The lid of a robot vacuum swings on two short pins, one at each side, and we need 200,000 of them a year. Measured along the hinge axis from the inner face of the shell's knuckle, the knuckle runs from 0 to 9 mm with a 2.2 mm bore, and the lid's lug runs from 9.2 to 14.2 mm with a 1.98 mm bore. The pin must stay fast in the lug, turn freely in the knuckle and not stick out at either end. Both neighbours are ABS. A careless hand can load each pin with 10 N across the middle of the knuckle, and the lid opens 108 degrees in dry, dusty rooms.

The two bores settle the diameter: 2 mm is a light press in the lug and has 0.2 mm of play in the knuckle. The length is 14 mm. With its end flush with the lug's outer face, the pin stops 0.2 mm inside the knuckle.

The 10 N acts 4.7 mm from the lug, so the pin bends with 47 N mm. On a 2 mm round that is about 60 MPa, which plain C10C wire carries easily.

For 200,000 simple pins, cutting them from wire on a cold header wastes almost nothing. Both ends get a 0.2 mm chamfer, so either finds its bore without shaving the plastic. The end that sits in the lug is then knurled, because a smooth press fit in ABS relaxes with time.

The model, in CadQuery:

```python
"""Hinge pin. z = 0 is its end in the lug, 14.2 mm from the knuckle's inner face; +z runs back toward that face. The knurl at z = 0 is left off."""

import cadquery as cq

PIN_D = 2
HINGE_PIN_L = 14

result = (
    cq.Workplane("XY")
    .circle(PIN_D / 2)
    .extrude(HINGE_PIN_L)
    .faces("<Z or >Z")
    .edges()
    .chamfer(0.1 * PIN_D)
)
```
